Pupils join two beams with this piece by pushing it in by hand, and pull it out again at the end of the lesson, many times over. Take the plane where the beams meet as datum: each beam is 7.8 mm thick with its near face 0.1 mm away. The holes are 4.9 mm at mid-thickness and open to 4.96 mm, with counterbores 6.2 mm across and 0.8 mm deep in every face. The joint must not rattle, nothing may stand out beyond the beams, and a child should manage it with 15 to 20 N. In use it carries up to 5 N sideways. A truck takes 74 of them, so we need 740,000 a year.

Repeated snapping needs a springy, slippery plastic, so the pin is acetal. It is 15.6 mm long, which keeps each end 0.1 mm inside the beam's outer face.

A collar of 6.0 x 1.4 mm sits in the two facing counterbores and stops the pin halfway. At each end a 5.5 mm lip snaps into the outer counterbore. It can pass the 4.9 mm hole because the pin is hollow and slit 1.4 mm wide and 6.4 mm deep, so the two halves close. The lips stand out only on the sides that can give way, and they are ramped both ways. I estimate 15 N in and 18 N out, to be tested.

The body is 4.76 mm and would rattle, so four small ribs in each hole reach 4.96 mm and take up the play. Two slides form the bore, which narrows towards the middle so they can withdraw. At this volume the mould needs many cavities.

The part in build123d (millimetres):

```python
"""Pin."""

from build123d import *

GRID = 8
PIN_D, PIN_BORE, PIN_COLLAR_D, PIN_COLLAR_T, PIN_LIP_D = 4.76, 3.1, 6.0, 1.4, 5.5
PIN_SLIT_W, PIN_SLIT_L, PIN_RIB_D, PIN_RIB_L = 1.4, 6.4, 4.96, 4.4  # four friction ribs take up the play in the hole
beams = 2

r, lip, collar = PIN_D / 2, PIN_LIP_D / 2, PIN_COLLAR_T / 2
back, front = -(GRID - 0.2), GRID * (beams - 1) - 0.2
nose = [(0, r - 0.05), (0.42, lip), (0.5, lip), (0.86, r)]  # ramped both ways: about 15 N in and 18 N out
with BuildPart() as body:
    with BuildSketch():
        Polygon((back, PIN_BORE / 2), *[(back + x, y) for x, y in nose], (-collar, r), (-collar, PIN_COLLAR_D / 2), (collar, PIN_COLLAR_D / 2), (collar, r),
                *[(front - x, y) for x, y in nose[::-1]], (front, PIN_BORE / 2), (0, PIN_BORE / 2 - 0.16), align=None)
    revolve(axis=Axis.X)
    # the lips stand out only where the two halves can give way
    with BuildSketch(Plane.YZ.offset(1), Plane.YZ.offset(-1 - 2 * GRID)):
        Rectangle(GRID, GRID)
        SlotOverall(PIN_LIP_D + 0.04, PIN_D + 0.04, mode=Mode.SUBTRACT)
    extrude(amount=2 * GRID, mode=Mode.SUBTRACT)
    with BuildSketch(*[Plane.YZ.offset(GRID * (n - 0.5) - PIN_RIB_L / 2) for n in range(beams)]):
        with PolarLocations(PIN_RIB_D / 2 - 0.4, 4, 45):
            Circle(0.4)
    extrude(amount=PIN_RIB_L)
    with BuildSketch():
        with Locations((back, 0), (front, 0)):
            SlotOverall(2 * PIN_SLIT_L, PIN_SLIT_W)
    extrude(amount=GRID, both=True, mode=Mode.SUBTRACT)

result = body.part
```
